On top of a tightening spindle's round gear case, 52 mm across, sits a small amplifier board that must be carried and protected from oil and knocks. Take the case's front shoulder as zero and its axis as centre, with left and right as seen from behind. The board is 24 x 38 x 0.8 mm with corners rounded 2.5 mm, centred 35.5 mm back, with M2 screws at 9.4 mm left, 32.5 back and 9.4 mm right, 51.8 back; its parts need 4 mm above it. A sensor lead rises from a slot on top that ends at 15 mm. A ribbon leaves round the right-hand side at 37 mm, into a covered channel along that side whose top is 9 mm above the axis. The case has M3 threads at 4 mm, 30 degrees above the horizontal on each side, and a square flange begins at 58 mm. Neighbouring machinery leaves 37 mm above the axis. 800 are made yearly.

The board needs a roof that fits a cylinder, and the outer shape is the same along its whole length. That suits a profile in 6063, cut to 57.8 mm, then milled. The space up to the flange is 58 mm, but the countersinks fix the cover's place, and a cover that filled the space would force its screws off centre if it were slightly long. The gap of 0.2 mm allows the cover and the case an error of 0.1 mm each.

The underside is a 26 mm radius that sits on the case. The top is 33 mm above the axis. Both sides face 30 degrees upward, square to the fixing threads, so the heads of two countersunk M3 screws lie 0.5 mm below them. Only where the front bevel passes the heads do their front edges stand out of it, by 0.7 mm.

A pocket of 25 x 46.5 mm gives the board 0.5 mm at each side and extra length for the incoming lead. The board seats 27.4 mm above the axis, on two bosses tapped M2. The pocket runs on to 31.5 mm, which leaves 4.1 mm for parts and a 1.5 mm roof.

A groove 8 mm wide, cut 1.5 mm deep into the curved seat, takes the ribbon round to the side. Fitted dry, the cover would shed drips but let oil creep in to the board, along the seat and through the groove. So it is fitted on a bead of neutral-cure, oil-resistant silicone, which runs all round the pocket, between it and the screw holes, and the groove is filled with it round the ribbon. To reach the board, the cover is prised off, and then sealed anew. The front end is bevelled on top and down both sides.

The part in build123d (millimetres):

```python
"""Raised cover. Its z runs back from the case's front shoulder, y is up and x points right; sizes whose names end in _Z count from 51 mm ahead of that shoulder."""

from math import cos, radians, sin, tan
from build123d import *

PITCH = {2: 0.4, 2.5: 0.45, 3: 0.5, 4: 0.7, 5: 0.8, 8: 1.25}
CLEAR = {2: 2.2, 2.5: 2.9, 3: 3.4, 4: 4.5}
SUNK_D = 6.8  # countersink for ISO 10642 M3
CASE_D = 52
JOINT_Z = 51
COVER_L, COVER_TOP, COVER_FOOT, COVER_SLOPE, COVER_SIDE, COVER_R = 57.8, 33, 9, 30, 28.6, 4  # it ends 0.2 short of the case's flange; the sides face 30 degrees up, 28.6 from the axis
COVER_BEVEL, BEVEL_ANGLE, SIDE_BEVEL, COVER_SCREW_Z, COVER_SCREW_R = 3.5, 30, 1.4, 55, 28.1  # the bevel runs on, shallower, down both sides
BEVEL_L = COVER_BEVEL / tan(radians(BEVEL_ANGLE))
COVER_ROOM, COVER_ROOM_Z, COVER_ROOF, COVER_ROOM_R = (25, 46.5), 83.25, 31.5, 2.5
GROOVE_R, GROOVE_Z, GROOVE_W = 27.5, 88, 8  # for the ribbon, with silicone round it
PREAMP_Z = 86.5
PREAMP_SEAT = 27.4
BOSS_D = 5.5
PREAMP_HOLES = [(-9.4, 3), (9.4, -16.3)]
UP, DOWN = (Align.CENTER, Align.CENTER, Align.MIN), (Align.CENTER, Align.CENTER, Align.MAX)


def polar(r, turn, z=0):
    return (r * cos(radians(turn)), r * sin(radians(turn)), z)


def facing(point, way):
    return Location(Plane(point, z_dir=way))


def radial(r, turn, z):
    return facing(polar(r, turn, z), polar(1, turn))


def drilled(d, depth):
    Cylinder(d / 2, depth, align=DOWN, mode=Mode.SUBTRACT)


def tap_drill(d):
    return round(d - PITCH[d], 2)


def tapped(d, depth):
    """A blind thread, drilled two pitches deeper."""
    drilled(d, depth)
    drilled(tap_drill(d), depth + 2 * PITCH[d])


def countersunk(depth):
    drilled(CLEAR[3], depth)
    Cone(CLEAR[3] / 2, SUNK_D / 2, (SUNK_D - CLEAR[3]) / 2, align=DOWN, mode=Mode.SUBTRACT)


COVER_SCREW_TURNS = (COVER_SLOPE, 180 - COVER_SLOPE)


def cover_section():
    top, foot = ((COVER_SIDE - y * sin(radians(COVER_SLOPE))) / cos(radians(COVER_SLOPE)) for y in (COVER_TOP, COVER_FOOT))
    with BuildSketch() as section:
        Polygon((-foot, COVER_FOOT), (foot, COVER_FOOT), (top, COVER_TOP), (-top, COVER_TOP), align=None)
        fillet(section.vertices().group_by(Axis.Y)[-1], COVER_R)
        Circle(CASE_D / 2, mode=Mode.SUBTRACT)
    return section.sketch


PREAMP_SCREWS, PREAMP_SCREW_DEPTH = [(x, PREAMP_Z - JOINT_Z - y) for x, y in PREAMP_HOLES], 3.8


def cover_room(bosses):
    """The preamplifier's pocket as (x, z); above the board it leaves two bosses."""
    with BuildSketch() as room:
        with Locations((0, COVER_ROOM_Z - JOINT_Z)):
            RectangleRounded(*COVER_ROOM, COVER_ROOM_R)
        if bosses:
            rim, (side, corner) = room.wire(), map(Vector, PREAMP_SCREWS)
            with Locations(side - (BOSS_D, 0)):
                SlotCenterToCenter(2 * BOSS_D, BOSS_D, mode=Mode.SUBTRACT)
            with Locations(corner + (BOSS_D, BOSS_D)):
                RectangleRounded(3 * BOSS_D, 3 * BOSS_D, BOSS_D / 2, mode=Mode.SUBTRACT)
            fillet([v for v in room.vertices() if rim.distance_to(v) < 1e-3 < min(v.distance_to(old) for old in rim.vertices())], COVER_ROOM_R)
    return room.sketch


COVER_SEATS = [radial(COVER_SCREW_R, turn, COVER_SCREW_Z - JOINT_Z) for turn in COVER_SCREW_TURNS]
SIDE_BEVELS = [Plane(polar(COVER_SIDE - SIDE_BEVEL, turn), x_dir=polar(SIDE_BEVEL, turn, BEVEL_L), z_dir=polar(BEVEL_L, turn, -SIDE_BEVEL)) for turn in COVER_SCREW_TURNS]
PREAMP_TAPS = [facing((x, PREAMP_SEAT, z), (0, -1, 0)) for x, z in PREAMP_SCREWS]
GROOVE_TURNS = (10, 75)

with BuildPart() as cover:
    extrude(cover_section(), amount=COVER_L, dir=(0, 0, 1))
    with BuildSketch(Plane.YZ):
        Polygon((COVER_TOP - COVER_BEVEL, 0), (COVER_TOP, 0), (COVER_TOP, BEVEL_L), align=None)
    extrude(amount=CASE_D, both=True, mode=Mode.SUBTRACT)
    for bevel in SIDE_BEVELS:
        split(bisect_by=bevel, keep=Keep.BOTTOM)
    extrude(Plane.XZ.offset(-PREAMP_SEAT) * cover_room(False), amount=PREAMP_SEAT, mode=Mode.SUBTRACT)
    extrude(Plane.XZ.offset(-COVER_ROOF) * cover_room(True), amount=COVER_ROOF - PREAMP_SEAT, mode=Mode.SUBTRACT)
    with Locations(Pos(0, 0, GROOVE_Z - JOINT_Z) * Rot(0, 0, GROOVE_TURNS[0])):
        Cylinder(GROOVE_R, GROOVE_W, GROOVE_TURNS[1] - GROOVE_TURNS[0], align=(None, None, Align.CENTER), mode=Mode.SUBTRACT)
    with Locations(*PREAMP_TAPS):
        tapped(2, PREAMP_SCREW_DEPTH)
    with Locations(*COVER_SEATS):
        countersunk(5)
        Cone(SUNK_D / 2, SUNK_D / 2 + 1, 1, align=UP, mode=Mode.SUBTRACT)

result = cover.part
```
